This is the upper wall of the second section of a robot's arm. It joins the section's two sides and shelters the hoses inside.

Datum: the section's own hinge pin; distances run toward the next pin, 585 mm on.
- Sides: 4 mm S355, inner faces 142 mm apart, upper edges 25 mm above the pins; round each pin they form an ear of 27 mm radius.
- The section before has its own upper wall at the same level, ending at -24 mm. That of the next section starts at 567 mm.
- Both joints bend from straight to 90 degrees down.
- Bending moment in the section: up to 3.4 kN m.
- Hose mounts are welded to its inner face, 135 mm from each pin.
- It is fitted last, from above, after all inside welds.
- 10 a year; painted after welding.

Since this wall goes in last and from above, it is a plain flat plate that drops between the sides: 141 mm wide, 4 mm thick, laser cut from S355. The sides' inner faces are 142 mm apart, and the inside welds may have drawn them closer, so a plate of the full 142 mm would have no play. The narrower one leaves 0.5 mm at each seam. Its upper face lies flush with their edges, except at its own pin, where their ears stand up to 2 mm proud and then fall away behind. The seams run along the outside where the torch reaches them.

Its length comes from the neighbours. It starts 18 mm behind its own pin, so it covers the knuckle, and ends at 561 mm. That leaves 6 mm to the next wall at both joints with the arm straight. When a joint bends down, the rear corner of the folding wall swings up and forward, away from its neighbour, so the gap needs no more.

If the plate alone took the pull of 3.4 kN m over a depth of 100 mm, it would carry 34 kN on its 564 mm², or 60 MPa. Its thickness is therefore set by welding to 4 mm sides, not by the load.

The part in CadQuery (millimetres):

```python
"""Dipper back: the upper wall of the arm's second section. x = 0 is at its own hinge pin and x runs toward the next; z = 0 is the wall's inner face, 21 mm above the pins."""

import cadquery as cq

LENGTH, WIDTH = 585, 150
PLATE_T = 4
CUT_PLAY = 0.5  # on each side, between cut or welded plates
BACK_LIP = 18
BACK_SHORT = 24

start, finish = -BACK_LIP, LENGTH - BACK_SHORT
back = (
    cq.Workplane("XY", origin=(start, 0, 0))
    .box(finish - start, WIDTH - 2 * (PLATE_T + CUT_PLAY), PLATE_T, centered=(False, True, False))  # drops between the welded sides
)

result = back
```
